A tracked seabed crawler has two side plates, 380 mm apart inside. This part joins them at the stern and anchors the track tensioners and the recovery rope. Positions are from its middle, at rear axle height.

- Each side plate offers two 5.5 mm holes for M5 screws, 11.5 mm above and below axle height.
- An M8 tensioning screw passes freely, fore and aft, at 178 mm to each side. Each pulls with up to 625 N.
- A rope eye with an M8 thread screws in from aft at the middle. Its pull is 870 N, the laden weight.
- Two zinc blocks sit on the front face, held by M6 screws at 32 and 92 mm to each side.
- It works in sea water and sand.
- Twelve are needed a year.

The rope sets the section. A pull of 870 N in the middle of a 380 mm span gives 870 x 380 / 4 = 83,000 N·mm. In 35 x 12 mm flat bar, less the 8 mm eye hole, the section modulus is 27 x 12² / 6 = 648 mm³, so the stress is 128 MPa. 6061-T6 yields at about 276 MPa. The tensioning screws pull only 12 mm from the plates and add little.

Stock flat bar needs only sawing to length, drilling in a jig and tapping, which suits twelve a year. Each end has two M5 threads 13 mm deep. The 8.2 mm hole for the tensioning screw passes between them with 4.9 mm of metal on either side. The 12 mm thickness gives the zinc blocks' M6 screws two diameters of thread.

CAD program (CadQuery, mm):

```python
"""Stern bar."""

import cadquery as cq

PORT = 11.11  # 7/16-20 UNF, the usual port of a wet bulkhead connector
SLEEVE, BUTTON = 16, 22  # fine threads M16 x 1 and M22 x 1, not used in this bar
PITCH = {3: 0.5, 4: 0.7, 5: 0.8, 6: 1, 8: 1.25, PORT: 1.27, SLEEVE: 1, BUTTON: 1}
TAP_DRILL = {3: 2.5, 4: 3.3, 5: 4.2, 6: 5, 8: 6.8, PORT: 9.9}
SIDES = (1, -1)  # left, right
HALF_W = 190
BAR_T, BAR_H, BAR_SCREW_GAP = 12, 35, 23
JACK_X, JACK_HOLE = 178, 8.2
BALLAST_X = 62
BALLAST_SCREW_GAP = 60


def drilled(body, plane, points, d, depth):
    return body.cut(cq.Workplane(plane).pushPoints(points).circle(d / 2).extrude(-depth))


def tapped(body, plane, points, m, depth):
    """A blind thread; the tap drill goes two pitches further."""
    body = drilled(body, plane, points, m, depth)
    return drilled(body, plane, points, TAP_DRILL[m], depth + 2 * PITCH[m])


BALLAST_SCREWS = [s * BALLAST_X + t * BALLAST_SCREW_GAP / 2 for s in SIDES for t in SIDES]


def bar(height, screws, m=5):
    """A bar from side plate to side plate, tapped in both ends."""
    body = cq.Workplane("XY").box(2 * HALF_W, BAR_T, height)
    for s in SIDES:
        end = cq.Plane(origin=(s * HALF_W, 0, 0), xDir=(0, s, 0), normal=(s, 0, 0))
        body = tapped(body, end, [(0, z) for z in screws], m, 13)
    return body


stern = bar(BAR_H, (-BAR_SCREW_GAP / 2, BAR_SCREW_GAP / 2))
face = cq.Plane(origin=(0, BAR_T / 2, 0), xDir=(1, 0, 0), normal=(0, 1, 0))
for xs, d in (((JACK_X, -JACK_X), JACK_HOLE), (BALLAST_SCREWS, 6), ((0,), 8)):
    stern = drilled(stern, face, [(x, 0) for x in xs], d, BAR_T)

result = stern
```
